In each gear bay of a heavy machinery skate, a wall with the roller bearings stands 43.5 mm outside a wall that carries the reducer. We need the piece that ties them, one beside each bearing, 1,200 a year. Measured from the frame's middle, the facing sides of the walls are at 157 and 200.5 mm, and the bearing's load acts at 213: up to 44 kN upward when the skate turns under 20 t on an uneven floor. The same turn drags the roller along its axle with up to 33 kN, and the bearing wall takes that too, either way. The deck closes the bay at 140 above the floor and a belly plate at 12. Across the bay, a gear's teeth end 131 mm from the centreline and the frame's side begins at 184. To pass the pinion, the gear goes in 8 mm further out. Beside every second bearing, a 16 mm hole for a socket extension runs through both walls, from 162.4 to 178.4 mm off the centreline. The bay is greased and closed.

The bearing's load stands 213 - 157 = 56 mm from the reducer wall, so the gusset bends with 44 kN x 56 mm = 2.5 kN m. Using the full height from belly plate to deck, 128 mm, a 20 mm plate has 54,600 mm3 and sees 45 MPa. The 33 kN along the axle adds 33,000 / (20 x 128) = 13 MPa. It acts at the axle, 65 mm above the floor and 11 below the plate's middle, so it also bends the plate: 33,000 x 11 / 54,600 = 7 MPa, which makes 65 in all. That is low for S355 on purpose: the ends are short welds close to a bearing seat, where stress peaks and where any give would tilt the bearing.

Of the 53 mm between gear and frame side, the gear's way in and the socket extension leave 23.4 mm, from 139 to 162.4. The 20 mm fits there closely: it stands from 141 to 161, with 2 and 1.4 mm to spare, so its welds must be kept clear of the gear's way and of the hole. The block fills the gap between the walls exactly, so it also sets their distance during welding. It is cut by laser from plate and needs no holes, bevels or rounded edges in a closed bay.

The part in build123d (millimetres):

```python
"""Gusset, drawn lying down: x from the frame's middle, y up from the floor, z through the plate from its mid-thickness."""

from build123d import *

FRAME_TOP = 140
WALL_BOTTOM = 12
BEARING_X, BEARING_WALL_T = 213, 25  # middle of the inner bearings and of their wall
BEARING_WALL_X = BEARING_X - BEARING_WALL_T / 2
MOTOR_WALL_X, MOTOR_WALL_T = 142, 15
GUSSET_T = 20


def block(x0, x1, y0, y1, z0, z1, mode=Mode.ADD):
    """A box between two corners."""
    with Locations(((x0 + x1) / 2, (y0 + y1) / 2, (z0 + z1) / 2)):
        Box(abs(x1 - x0), abs(y1 - y0), abs(z1 - z0), mode=mode)


with BuildPart() as gusset:  # ties the two walls of a gear bay
    block(MOTOR_WALL_X + MOTOR_WALL_T, BEARING_WALL_X, WALL_BOTTOM, FRAME_TOP, -GUSSET_T / 2, GUSSET_T / 2)

result = gusset.part
```
